- Closes a tube port of a solvent bottle cap when only one tube is in use. One is supplied with each cap: 20,000 a year.
- Datum: the port's flat floor, in PTFE, with a Ø3.5 hole to be sealed.
- Port: drilled Ø5.5, tapped 1/4-28 UNF from 1.4 to its mouth at 8.5.
- The seal must be on the floor, so that solvent doesn't stand in the thread.
- Put in and taken out by fingers, up to 0.4 N·m.
- A vent 12 mm to one side limits the diameter above the port to 11 mm.
- Splashed by water, alcohols and acetonitrile; 5 to 40 °C.

Solvent reaches the plug's end, so it is made of ETFE, a fluoropolymer that can be injection moulded.

The Ø5.25 nose passes the Ø5.5 drilling and meets the floor over a ring of 12 mm². At 0.4 N·m the thrust is about 315 N, or 26 MPa, enough to bed into the PTFE. The mould's core forms the nose, so no parting seam crosses the seal. The thread starts at 2.8, clear of the end of the tapping, and has about 5.4 mm engaged.

The shank is 10 long in an 8.5 port, which leaves 1.5 mm under the head: the nose always lands first.

Fingers get a Ø9.6 head, 6 high, with 32 vee grooves. A blind hollow, Ø3 at the bottom and Ø3.6 at the top, keeps the shank's wall between about 1 and 1.6 mm so that it doesn't sink. The closed end below it is 1.5 thick.

The part in FreeCAD (millimetres):

```python
"""Plug."""

import math

import FreeCAD as App
import Part
from FreeCAD import Vector

DRAFT = math.tan(math.radians(0.6))
UNF_D = 6.35
HEAD_D = 9.6
HEAD_EDGE = 0.5
KNURLS = 32
KNURL_H = 0.3
NOSE_D, NOSE_L = 5.25, 2.8  # the plug's end seals on the port's floor
PLUG_L = 10
PLUG_HEAD = 6
PLUG_BORE = 3
PLUG_FLOOR = 1.5

Y = Vector(0, 1, 0)
Z = Vector(0, 0, 1)


def turned(*corners):
    """Revolves an outline of (diameter, z) or (diameter, z, corner radius) about Z."""
    points = [Vector(c[0] / 2, 0, c[1]) for c in corners]
    edges = []
    start = points[0]
    for corner, before, point, after in zip(corners[1:], points, points[1:], points[2:] + points[:1]):
        if len(corner) == 3:
            radius = corner[2]
            back = (before - point).normalize()
            ahead = (after - point).normalize()
            half = back.getAngle(ahead) / 2
            setback = radius / math.tan(half)
            arc_start = point + back * setback
            arc_middle = point + (back + ahead).normalize() * (radius / math.sin(half) - radius)
            arc_end = point + ahead * setback
            edges.append(Part.LineSegment(start, arc_start).toShape())
            edges.append(Part.Arc(arc_start, arc_middle, arc_end).toShape())
            start = arc_end
        else:
            edges.append(Part.LineSegment(start, point).toShape())
            start = point
    edges.append(Part.LineSegment(start, points[0]).toShape())
    return Part.Face(Part.Wire(edges)).revolve(Vector(0, 0, 0), Z, 360)


def flute(shape, d, z0, z1, depth, count):
    """Cuts a straight knurl of vee grooves that deepen upward, for draft."""
    side = depth * 2**0.5
    box = Part.makeBox(side, side, z1 - z0, Vector(-side / 2, -side / 2, 0))
    tilt = App.Placement(Vector(d / 2, 0, z0), App.Rotation(Y, -0.9) * App.Rotation(Z, 45))
    grooves = []
    for i in range(count):
        turn = App.Placement(Vector(0, 0, 0), App.Rotation(Z, (180 + 360 * i) / count))
        grooves.append(box.transformed((turn * tilt).toMatrix()))
    return shape.cut(grooves)


def knurled_screw(tip, shank, head):
    """A 1/4-28 shank that starts with the outline tip, under a knurled head."""
    screw = turned((0, 0), *tip, (UNF_D, shank, 0.3), (HEAD_D - 2 * HEAD_EDGE, shank + 0.05),
                   (HEAD_D, shank + HEAD_EDGE), (HEAD_D - 2 * DRAFT * head, shank + head, HEAD_EDGE),
                   (0, shank + head))
    # the seam of the revolved faces lies in a groove, so it splits no rib
    screw = screw.rotated(Vector(0, 0, 0), Z, 180 / KNURLS - 1)
    return flute(screw, HEAD_D, shank, shank + head + 1, KNURL_H, KNURLS)


top = PLUG_L + PLUG_HEAD
plug = knurled_screw([(NOSE_D, 0), (NOSE_D, NOSE_L - 0.4), (UNF_D, NOSE_L)], PLUG_L, PLUG_HEAD)
plug = plug.cut(turned((0, PLUG_FLOOR), (PLUG_BORE, PLUG_FLOOR, 0.5), (PLUG_BORE + 0.6, top), (0, top)))

result = plug
Part.show(result)
```
